A twisting cable bundle in a robot's elbow must be held well clear of the casting. The holder stands on a flat machined spot, 44 mm across, with two M4 threads 14 mm apart; the line through them lies 8 mm from the spot's middle, on the side away from the clip. Its clip is fastened by one M5 screw whose axis is parallel to the spot and 108 mm above it; the clip's tab, 12 mm wide, seats on an upright face 23 mm from the line through the two threads. Allow for a tug of 50 N at the clip in any direction. It is dry but warm and humid there. Each robot has two such places, so 2,000 holders are needed a year.

A flat spot below and an upright face above call for an angle with one bend. It is laser-cut from 4.76 mm S355, bent once with a 7 mm inside radius, tapped and zinc-plated.

The foot is 30 x 28 mm and stays within the 44 mm spot. Its two 4.5 mm holes lie 23 mm from the upright's outer face, so the screw heads clear the bend by more than 7 mm. Above 16 mm the upright narrows from 28 to 16 mm, which suits the 12 mm tab and leaves room for the cables beside it. Its end is rounded so that it doesn't chafe them.

At the narrow root, 50 N x 92 mm on a section of 16 x 4.76² / 6 = 60 mm³ gives 76 MPa, far below the steel's 355. The thickness also gives the M5 clip screw six turns of thread, so it needs no nut.

CAD program (build123d, mm):

```python
"""Long cable bracket."""

import math
from collections import namedtuple
from build123d import *

Cut = namedtuple("Cut", "name kind axis start end d points mouth", defaults=[45])  # mouth: the angle of a bore's lead-in
Bolts = namedtuple("Bolts", "standard d length axis head face points washer", defaults=[(0, 0)])  # a set of screws: the level under their heads, and the tapped face
BUTTON = "ISO7380"
PITCH = {2.5: 0.45, 3: 0.5, 4: 0.7, 5: 0.8, 6: 1, 8: 1.25, 9: 0.5, 10: 1.5, 12: 1.75, 14: 1, 16: 2, 20: 1.5, 25: 1.5}
CLEARANCE = {2.5: 2.9, 3: 3.4, 4: 4.5, 5: 5.5, 6: 6.6, 8: 9, 10: 11, 12: 13.5}
LEAD_IN = 0.4
O_RING_MOUTH = 30
MOUTHS = {45: LEAD_IN, O_RING_MOUTH: 1.2}  # how far a lead-in of each angle opens its bore
DRILL_POINT, JIG_DRILL_POINT, JIG_KINDS = 140, 118, ("pilot", "jig", "port", "gauge")


def polar(radius, angle, centre=(0, 0)):
    return centre[0] + radius * math.cos(math.radians(angle)), centre[1] + radius * math.sin(math.radians(angle))


def grid(us, vs):
    return [(u, v) for u in us for v in vs]


def bearing_to(a, b):
    return math.degrees(math.atan2(b[1] - a[1], b[0] - a[0]))


def inset(corners, by):
    """The outline that lies so far inside a counter-clockwise one."""
    moved = []
    for a, b, c in zip(corners[-1:] + corners[:-1], corners, corners[1:] + corners[:1]):
        bend = (bearing_to(b, c) - bearing_to(a, b) + 180) % 360 - 180
        at = polar(by / math.cos(math.radians(bend / 2)), bearing_to(a, b) + 90 + bend / 2, b)
        moved.append((*at, max(b[2] - math.copysign(1, bend) * by, 0) if b[2] else 0))
    return moved


def way_of(start, end):
    return 1 if end > start else -1


CENTRE = [(0, 0)]
BRACKET_T, BRACKET_R, BRACKET_FOOT, BRACKET_W, FINGER_W = 4.76, 7, 30, 28, 16
LONG_FINGER = [108]
BRACKET_SHOULDER, BRACKET_HOLES = 16, [(23, -7), (23, 7)]
CLIP_TAB_T = 2.4
CLIP_BOLT = Bolts(BUTTON, 5, 10, "z", CLIP_TAB_T, 0, CENTRE)


def finger_cuts(finger):
    return [Cut("clip screws", "jig", "x", 0, BRACKET_T + 2, CLIP_BOLT.d, grid((0,), finger))]


def spot(axis, u, v, level):
    return Vector({"x": (level, u, v), "y": (u, level, v), "z": (u, v, level)}[axis])


def across(axis, level):
    return {"x": Plane.YZ.offset(level), "y": Plane.XZ.offset(-level), "z": Plane.XY.offset(level)}[axis]


def along(axis, at=(0, 0), level=0, turn=0, way=1):
    """Places a piece with its z along an axis."""
    return Plane(spot(axis, *at, level), spot(axis, *polar(1, turn), 0), spot(axis, 0, 0, way)).location


def outline(corners, plane=Plane.XY):
    """A sketch through corners (u, v, radius)."""
    with BuildSketch(plane) as sketch:
        Polygon(*[corner[:2] for corner in corners], align=None)
        for u, v, radius in corners:
            if radius:
                fillet(sketch.vertices().sort_by_distance((u, v, 0))[0], radius)
    return sketch.sketch


def prism(axis, corners, start, end, draft=0, edge=0):
    """An outline drawn from start to end; it narrows by the draft, and its far edge may be rounded."""
    way = spot(axis, 0, 0, way_of(start, end))
    face = outline(corners, across(axis, start)).face()
    with BuildPart() as solid:
        extrude(face if face.normal_at().dot(way) > 0 else -face, abs(end - start), taper=draft)
        if edge:
            fillet(solid.faces().sort_by(Axis((0, 0, 0), way))[-1].edges(), edge)
    return solid.part


def revolved(corners, axis="z", at=(0, 0)):
    """A round solid from corners (radius, level, corner radius)."""
    with BuildPart() as solid:
        revolve(outline(corners, Plane.XZ), Axis.Z)
    return along(axis, at) * solid.part


def drilled_depth(cut):
    """Diameter and depth of the drilled hole under a thread or a reamed hole."""
    depth = abs(cut.end - cut.start)
    if cut.kind in ("ream", "gauge"):
        return round(cut.d - (0.2 if cut.d < 13 else 0.5), 1), depth + (cut.kind == "ream")
    if cut.kind in ("drill", "pilot"):
        return cut.d, depth
    return round(cut.d - PITCH[cut.d] + 0.01, 1), depth + (0 if cut.kind == "port" else 2 * PITCH[cut.d])


def thread_depth(cut):
    depth = abs(cut.end - cut.start)
    return min(depth - 2, 14) if cut.kind == "port" else depth


def hole(cut):
    """One hole of a round feature, from its mouth at z = 0 along +z."""
    r, depth = cut.d / 2, thread_depth(cut)
    if cut.kind in ("bore", "seat"):
        side = [(r + MOUTHS[cut.mouth], 0), (r, MOUTHS[cut.mouth] / math.tan(math.radians(cut.mouth))), (r, depth), (0, depth)]
    elif cut.kind in ("spot", "groove"):
        side = [(r, 0), (r, depth), (0, depth)]
    else:
        core, deep = drilled_depth(cut)
        side = [(r, 0), (r, depth), (core / 2, depth)][: 1 if core == cut.d else 3]
        side += [(core / 2, deep), (0, deep + core / 2 / math.tan(math.radians((JIG_DRILL_POINT if cut.kind in JIG_KINDS else DRILL_POINT) / 2)))]
    return revolved([(0, 0, 0)] + [(*point, 0) for point in dict.fromkeys(side)])


def machine(cuts):
    """Takes the features out of the part that is being built."""
    flats = [prism(cut.axis, cut.points, cut.start, cut.end) for cut in cuts if cut.kind in ("face", "pocket")]
    rounds = [(cut, hole(cut)) for cut in cuts if cut.kind not in ("face", "pocket")]
    holes = [along(cut.axis, at, cut.start, way=way_of(cut.start, cut.end)) * one for cut, one in rounds for at in cut.points]
    for group in filter(None, [*flats, holes]):
        add(group, mode=Mode.SUBTRACT)


def folded(axis, path, thickness, radius, start, end):
    """Sheet folded along a path of its inner face, which turns left at each bend."""
    inner = [(*path[0], 0), *[(*point, radius) for point in path[1:-1]], (*path[-1], 0)]
    first = (*polar(thickness, bearing_to(path[0], path[1]) - 90, path[0]), 0)
    last = (*polar(thickness, bearing_to(path[-2], path[-1]) - 90, path[-1]), 0)
    return prism(axis, [first, *inset(inner, -thickness)[1:-1], last, *inner[::-1]], start, end)


finger = LONG_FINGER

tip, half = finger[-1] + FINGER_W / 2, FINGER_W / 2
side = [(BRACKET_W, 0, 0), (BRACKET_W, BRACKET_SHOULDER, 0), (half, BRACKET_SHOULDER, 2), (half, tip, half - 1)]
with BuildPart() as bracket:
    path = [(BRACKET_T, tip), (BRACKET_T, BRACKET_T), (BRACKET_FOOT, BRACKET_T)]
    add(folded("y", path, BRACKET_T, BRACKET_R, -BRACKET_W / 2, BRACKET_W / 2))
    add(prism("x", side + [(-y, z, radius) for y, z, radius in side[::-1]], -1, BRACKET_FOOT + 1), mode=Mode.INTERSECT)
    with Locations(*BRACKET_HOLES):
        Hole(CLEARANCE[4] / 2)
    machine(finger_cuts(finger))

result = bracket.part
```
